Inside each track frame of a 4 t crawler, something must take the thrust of the track tensioner. Please design that piece; we need 120 a year.

Datum is the tensioner's axis, which runs along the track. The frame's two side plates are 194 mm apart inside, centred on the axis, and its top plate's underside is 59 mm above it. All three are weldable structural steel. The tensioner seats with a flat face of 72 mm diameter and has an M24 stud 48 mm long; its nut is 21.5 mm high and goes on from behind.

Thrust is 20 kN along the axis. A track roller of 110 mm diameter turns below, its centre 100 mm under the axis and 50 mm in front of the seat face. Mud and water get everywhere.

The piece is a wall across the frame, so a flat laser-cut plate in S355 does the job and welds straight to its neighbours. It fills the 194 between the side plates, where it is welded down both edges, and reaches up to the top plate.

Downwards it stops 45 below the axis, level with the top of the roller. Carried down to the roller's centre height, it would foul the shell, which reaches about 5 behind the seat face.

Thickness comes from bending. Taken as a simple beam between the side plates, 20 kN over 194 gives 0.97 kNm. The section through the hole is 79 x 19 mm, or 4.8 cm³, so the stress is about 203 MPa against a yield of 345, which is what S355 has over 16 mm thick. The welded edges lower that.

The 25 mm hole clears the M24 stud. Plate and nut together take 40.5 of the stud's 48, so the nut gets its full thread.

CAD program (OpenSCAD, mm):

```openscad
// Tensioner bulkhead.

$fn = 96;

T19 = 19.05;
CLEAR_24 = 25;  // clearance hole
FRAME_HALF = 97;
FRAME_TOP = 251;
TENSIONER_Z = 192;
eps = 0.01;

module plate() {
    difference() {
        translate([-FRAME_HALF, -45, -T19 / 2])
            cube([2 * FRAME_HALF, FRAME_TOP - TENSIONER_Z + 45, T19]);
        cylinder(d = CLEAR_24, h = T19 + 2 * eps, center = true);
    }
}

plate();
```
